Main housing for an inspection camera, 100 a year. Datum is the crossing of the camera's upright axis with the axis of its mounting screw, which enters from the front.

The housing fills the height from -38 to +49 mm. Caps close both ends, each with a 71.9 mm spigot 2 mm deep and four M2.5 screws. These stand on a 39.3 mm radius, 40 degrees either side of the front-to-back line, and enter 6 mm. Outside, the front rests in a hollow of 86.5 mm diameter. On the left, a pivot pin's head comes within 40.5 mm of the axis.

The mount is a standard 1/4-20 thread, and the screw enters 7.75 mm. Inside, the optics' support has a round back of 36 mm radius. Two M4 countersunk screws hold it through the rear wall, at heights -14 and +6.

The camera carries up to 2 kg of accessories, and the mount's thread sees up to 1.7 kN when the gantry hits its end stops. It gets knocks and cleaning alcohol.

The bore carries the optics and both caps, so it must be one true cylinder. I turn and bore the tube from 6061 in one chucking, to 86.5 mm outside and 72 inside, and anodise it against alcohol and scratches.

The wall of 7.25 mm comes from two needs. It gives the 1/4-20 mount nearly six turns of thread without an insert, ample for 1.7 kN. It also holds the M2.5 end threads, 7 mm deep, with about 2 mm of metal between thread and bore.

At full diameter the left side would stand at 43.25 mm and hit the pivot pin's head. A flat at 39.5 mm clears it by 1 mm and still leaves a 3.5 mm wall. A matching flat is milled on the right.

The rear holes are countersunk so that the M4 heads lie just below the surface. Chamfers of 0.5 mm at both ends of the bore lead the spigots in.

The part in CadQuery (millimetres):

```python
"""Camera tube."""

import math
import cadquery as cq

EDGE = 0.5  # edge break and lead-in
CAMERA_D, CAMERA_FLATS, TUBE_BORE = 86.5, 79, 72
TUBE_Z = -38
BAND_Z = 49
CASE_SCREW_R = 39.3
CASE_SCREW_ANGLE = 40
CASE_TAP = 7
MOUNT_D = 6.35
CHASSIS_SCREWS = (-14, 6)
CHASSIS_SINK = 0.3
CASE_SCREWS = [(sx * CASE_SCREW_R * math.sin(math.radians(CASE_SCREW_ANGLE)), sy * CASE_SCREW_R * math.cos(math.radians(CASE_SCREW_ANGLE)))
               for sx in (-1, 1) for sy in (-1, 1)]
PITCH = {2: 0.4, 2.5: 0.45, 3: 0.5, 4: 0.7, 5: 0.8, 6: 1}
CLEAR = {2: 2.4, 2.5: 2.9, 3: 3.4, 4: 4.5, 5: 5.5, 6: 6.6}
SUNK = 2.24  # a countersunk head's width, in thread diameters


def tapped(body, plane, points, d, depth):
    """Blind threads, drilled three pitches deeper."""
    return (
        body.copyWorkplane(cq.Workplane(plane))
        .pushPoints(points)
        .cboreHole(d - PITCH[d], d, depth, depth + 3 * PITCH[d])
    )


tube = (
    cq.Workplane("XY", origin=(0, 0, TUBE_Z))
    .circle(CAMERA_D / 2)
    .circle(TUBE_BORE / 2)
    .extrude(BAND_Z - TUBE_Z)
    .intersect(
        cq.Workplane("XY", origin=(0, 0, TUBE_Z))
        .rect(CAMERA_FLATS, 2 * CAMERA_D)
        .extrude(BAND_Z - TUBE_Z)
    )
)
tube = tube.edges("%CIRCLE").edges(cq.selectors.RadiusNthSelector(0)).chamfer(EDGE)

for z, way in ((TUBE_Z, -1), (BAND_Z, 1)):
    end = cq.Plane(origin=(0, 0, z), xDir=(1, 0, 0), normal=(0, 0, way))
    tube = tapped(tube, end, CASE_SCREWS, 2.5, CASE_TAP)

tube = (
    tube.copyWorkplane(cq.Workplane("XZ", origin=(0, -CAMERA_D / 2, 0)))
    .hole(MOUNT_D, CAMERA_D / 2)
    .copyWorkplane(cq.Workplane("ZX", origin=(0, CAMERA_D / 2, 0)))
    .pushPoints([(z, 0) for z in CHASSIS_SCREWS])
    .cskHole(CLEAR[4], SUNK * 4 + 2 * CHASSIS_SINK, 90, CAMERA_D / 2)
)

result = tube
```
